- Job: hold three smoke filters in line, gas-tight and under suction, in the foot of a medical trolley.
- Datum: centre of the case's underside; x across, y along the flow, z up.
- Filters: framed cartridges 179.6 wide and 140 high, lifted out upward; along the flow a coarse one 40, a carbon one 60 and a fine one (H13) 50 mm thick. With play they take 152 mm.
- End plates: 180 × 140 × 5 mm, inner faces at y = ±76, joined gas-tight to the case. A 136 mm square flange bolts to each.
- Floor: steel plate with M4 threads at x = ±78, y = ±88, reached only from above.
- Lid: 220 × 168 mm with a foam seal at z = 142 and M4 screws at x = ±102, y = ±60.
- Load: 1.9 kg of filters and blower.
- Environment: cooled smoke with traces of tar and moisture.
- 200 a year.

The filters need a smooth trough with a flat rim for the lid. One 2 mm sheet of stainless 304, laser cut and folded four times into a hat section, gives both without a seam along the gas space. Stainless resists the damp, tarry smoke.

The inside is 180 mm wide and 140 mm deep, to suit the cartridges. That leaves 0.2 mm open at each side of them, and through these gaps smoke would slip past the fine filter. The fine filter's designer is therefore asked for a strip of soft closed-cell foam, 3 mm thick, all round the frame of its outlet face; the cartridges' 2 mm of play leaves it that much room, and so squeezes it against the end plate. The fine filter goes in first and the coarse one last, so that the strip isn't dragged down the plate. The lips reach 18 mm beyond the walls, which leaves room for the lid's seal and for nuts underneath. Inside bends have a 2 mm radius, so the end plates need matching lower corners. At the rim the sheet bends away from the plates with an outer radius of 4 mm. Each square upper corner therefore leaves a gap 4 mm high that widens to 4 mm at the top, too deep for the lid's foam to fill, and the case would leak there. All four gaps are therefore filled with weld through the plate's thickness and dressed flush with the rim.

The case is 192 mm long and runs 15 mm past each end plate. The four floor screws stand in these open ends, at y = ±88. They can be reached from above and do not pierce the sealed space. All eight holes are 4.5 mm and are cut flat, before folding.

The part in build123d (millimetres):

```python
"""Filter case. A hat section; two end plates are welded in."""

from dataclasses import dataclass
from build123d import *

PITCH_OF = {2: 0.4, 2.5: 0.45, 3: 0.5, 4: 0.7, 5: 0.8, 6: 1, 8: 1.25, 12: 1.75}
CLEAR = {2: 2.5, 2.5: 2.9, 3: 3.4, 4: 4.5, 5: 5.5, 6: 6.6, 8: 9}
SHEET = 2
FILTER_AT, FILTER_W, FILTER_H, FILTER_L, FILTER_LIP = (62, -40), 180, 140, 192, 18


def outline(points, plane=Plane.XY):
    """A closed outline; a third number rounds that corner."""
    with BuildSketch() as flat:
        Polygon(*[p[:2] for p in points], align=None)
        for p in points:
            if len(p) > 2 and p[2]:
                fillet(flat.vertices().sort_by_distance((*p[:2], 0))[0], p[2])
    return plane * flat.sketch


def level(z):
    return Plane.XY.offset(z)


@dataclass(frozen=True)
class Holes:
    """Like holes in one face, whose normal points out of the metal. head: (d, depth) of a counterbore, or (d,) of a countersink."""
    face: Plane
    spots: tuple
    d: float
    depth: float
    kind: str = "drill"  # or tap, ream
    blind: bool = False
    head: tuple = ()
    fine: float = 0  # the pitch, if it is not coarse

    @property
    def pitch(self):
        return self.fine or PITCH_OF[self.d]

    @property
    def pilot(self):
        """Diameter and depth of the drilled hole."""
        if self.kind == "tap":
            return round((self.d - self.pitch + 0.01) * 10) / 10 if self.d != 2.5 else 2.05, self.depth + 2 * self.pitch * self.blind
        return (self.d - 0.2, self.depth + 0.8 * self.blind) if self.kind == "ream" else (self.d, self.depth)

    def places(self, down=0.0):
        """A place on each hole, so far under the face."""
        return [self.face.location * Pos(x, y, -down) for x, y in self.spots]

    def threads(self):
        return [{"male": False, "d": self.d, "pitch": self.pitch, "from": list(a.position), "to": list(b.position)} for a, b in zip(self.places(), self.places(self.depth))]


HANG = (Align.CENTER, Align.CENTER, Align.MAX)


def bore(*sets, over=0.0):
    """Cuts the holes in the piece being built; over clears a curved face."""
    for h in sets:
        with Locations(*h.places(-over)):
            Cylinder(h.d / 2, h.depth + over, align=HANG, mode=Mode.SUBTRACT)
            if h.blind and h.kind != "drill":
                Cylinder(h.pilot[0] / 2, h.pilot[1] + over, align=HANG, mode=Mode.SUBTRACT)
            if len(h.head) == 2:
                Cylinder(h.head[0] / 2, h.head[1] + over, align=HANG, mode=Mode.SUBTRACT)
        if len(h.head) == 1:
            with Locations(*h.places()):
                Cone(h.d / 2, h.head[0] / 2, (h.head[0] - h.d) / 2, align=HANG, mode=Mode.SUBTRACT)


def grid(xs, ys):
    return tuple((x, y) for x in xs for y in ys)


CASE_SCREWS = grid((FILTER_AT[0] - 78, FILTER_AT[0] + 78), (FILTER_AT[1] - 88, FILTER_AT[1] + 88))
FILTER_TOP = SHEET + FILTER_H
FILTER_HALF = FILTER_W / 2 + SHEET + FILTER_LIP
LID_SPOTS = grid((8 - FILTER_HALF, FILTER_HALF - 8), (-60, 60))
LID_HOLES, CASE_FEET = Holes(level(FILTER_TOP), LID_SPOTS, CLEAR[4], SHEET), tuple((x - FILTER_AT[0], y - FILTER_AT[1]) for x, y in CASE_SCREWS)

# The bends at the rim leave a gap at each upper corner of the end plates: filled with weld through the plate's thickness, dressed flush
w, t, top = FILTER_W / 2, SHEET, FILTER_TOP
right = [(w + t, 0, 2 * t), (w + t, top - t, t), (FILTER_HALF, top - t, 0), (FILTER_HALF, top, 0), (w, top, 2 * t), (w, t, t)]
with BuildPart() as case:
    extrude(outline(right + [(-x, z, r) for x, z, r in right[::-1]], Plane.XZ), FILTER_L / 2, both=True)
    bore(LID_HOLES, Holes(level(t), CASE_FEET, CLEAR[4], t))

result = case.part
```
